One shaft carries a drone's camera gimbal and lets it roll 30° each way. Distances run aft from the front face of the front bearing.

- Bearings, 8 mm bore, inner ring 10.6 mm outside: at 0 to 5 and 14 to 19, with a spacer between.
- A belt pulley, 8 mm bore, from 19 to 31.5; then the gimbal's front plate to 33, with a D-hole 8.6 mm across, 7.6 over its flat, which faces down; then a block with an M4 countersunk screw from behind, reaching forward to 26.
- That one screw must clamp the whole row.
- In front, a retainer 1.5 mm thick with a 14 mm hole, then an angle sensor with a 4 mm D bore, 3.5 over its flat, from -2.5 to -6.5. Its flat faces port.
- Loads: 40 N at 46 mm; belt pull 118 N at 24.5 mm.
- Outdoors; 60 a year.

The screw at the rear needs something to pull against, so the shaft has a head at the front: 10.5 mm across, to bear on the inner ring only, and 1.3 mm thick, to stay inside the retainer.

It is turned from stainless 303, which cuts cleanly and needs only passivating outdoors; the two flats are milled. At the rear bearing's middle the bending is 40 × 29.5 + 118 × 8 = 2,124 N mm, or 42 MPa in the solid 8 mm section.

The body ends at 32.5 mm. Its last 2 mm carry a flat, 7 mm across, and 1 mm of that stands in the D-hole. This stops the shaft turning while the screw is driven, and the 0.5 mm left before the block ensures that the screw clamps the row. The M4 thread is 8 mm deep.

The 4 mm tip has its flat a quarter turn from the other, with a 0.3 mm lead-in for the sensor.

CAD program (CadQuery, mm):

```python
"""Roll shaft. Its head bears on z = 0, the front face of the front bearing; z runs forward, against the brief's distances, x to port and y up. The flatted tip turns the angle sensor, and the flat at the other end clocks it to the gimbal's front plate"""

import cadquery as cq

THIN = 1.5
LONG_THREAD = 8
ROLL_BEARING = (8, 10.6, 16, 5)
SENSOR_TIP = 4
SENSOR_FLAT = 1.5
SENSOR_T = 5
HOUSING_FRONT = -46
ROLL_SHAFT_END = -13.5
ROLL_HEAD = (10.5, 1.3)
ROLL_FLAT = 3
ROLL_FLAT_L = 2
SENSOR_LEAD_IN = 0.3


def turned(*points):
    """A half section about z, from (radius, z) points, turned into a solid."""
    return cq.Workplane("XZ").polyline(points).close().revolve(360, (0, 0, 0), (0, 1, 0))


r, end, top = ROLL_BEARING[0] / 2, HOUSING_FRONT - ROLL_SHAFT_END, THIN + SENSOR_T
shaft = turned((0, end), (r - 0.5, end), (r, end + 0.5), (r, 0), (ROLL_HEAD[0] / 2, 0), (ROLL_HEAD[0] / 2, ROLL_HEAD[1]), (SENSOR_TIP / 2, ROLL_HEAD[1]),
               (SENSOR_TIP / 2, top - 0.3), (SENSOR_TIP / 2 - 0.3, top), (0, top))
shaft = (
    shaft.cut(cq.Workplane("XY", origin=(SENSOR_FLAT, 0, THIN + 0.5)).box(2, 6, 8, centered=(False, True, False)))
    .edges("|Y").edges(">Z").chamfer(SENSOR_LEAD_IN)
)
shaft = shaft.cut(
    cq.Workplane("XY", origin=(0, -ROLL_FLAT - r, end)).box(2 * r, r, ROLL_FLAT_L, centered=(True, False, False))
)
shaft = shaft.cut(cq.Workplane("XY", origin=(0, 0, end)).circle(4 / 2).extrude(LONG_THREAD))

result = shaft
```
